A steel rack slides in an anodised aluminium cylinder and is pushed sideways by its own teeth. Two of these parts sit in its back and keep metal off metal.
- Cylinder: 24 mm bore, polished, greased. All heights are from its centre.
- Rack: 11.85 mm outside radius. Its slot has a flat floor 8 mm below the centre, is 15.1 mm long along the stroke and open at both sides, where the rack is 17.5 mm wide.
- Side force: up to 115 N, all on one shoe at the ends of travel, half of it on average.
- Motion: 20.7 mm per swing, two swings a cycle, for 5 million cycles.
- Nothing but the slot and the cylinder wall may be needed to hold it.
- 1,200 a year.

Acetal slides well on a polished anodised wall and needs only the grease already there. A mould is hard to justify for 1,200 simple pieces a year, so they are milled from sheet and faced to length.

The shape is a segment of the bore's own circle: radius 11.98 mm, flat side 8 mm from the centre, 16 mm wide. It can't turn or fall out once the rack is in the cylinder. The 15 mm length leaves 0.1 mm of play in the slot.

Full load gives 115 / (15 × 16) = 0.5 MPa, which is light. Wear decides the size. The shoe stands 0.13 mm proud of the steel, so it has 31 mm³ to lose. At an assumed 2e-6 mm³/N m, an average of 58 N over 41 mm a cycle uses about 24 mm³ in 5 million cycles. That is enough on paper and needs a life test.

The model, in CadQuery:

```python
"""Guide shoe."""

import cadquery as cq

BORE = 24
SHOE_LENGTH = 15
SHOE_WIDE = 16
SHOE_SEAT = 8
SHOE_R = BORE / 2 - 0.02

# A segment of the bore's circle that carries the teeth's side force
shoe = (
    cq.Workplane("XY")
    .circle(SHOE_R)
    .extrude(SHOE_LENGTH / 2, both=True)
    .intersect(
        cq.Workplane("XY")
        .center(0, -SHOE_SEAT - SHOE_R / 2)
        .box(SHOE_WIDE, SHOE_R, SHOE_LENGTH)
    )
)

result = shoe
```
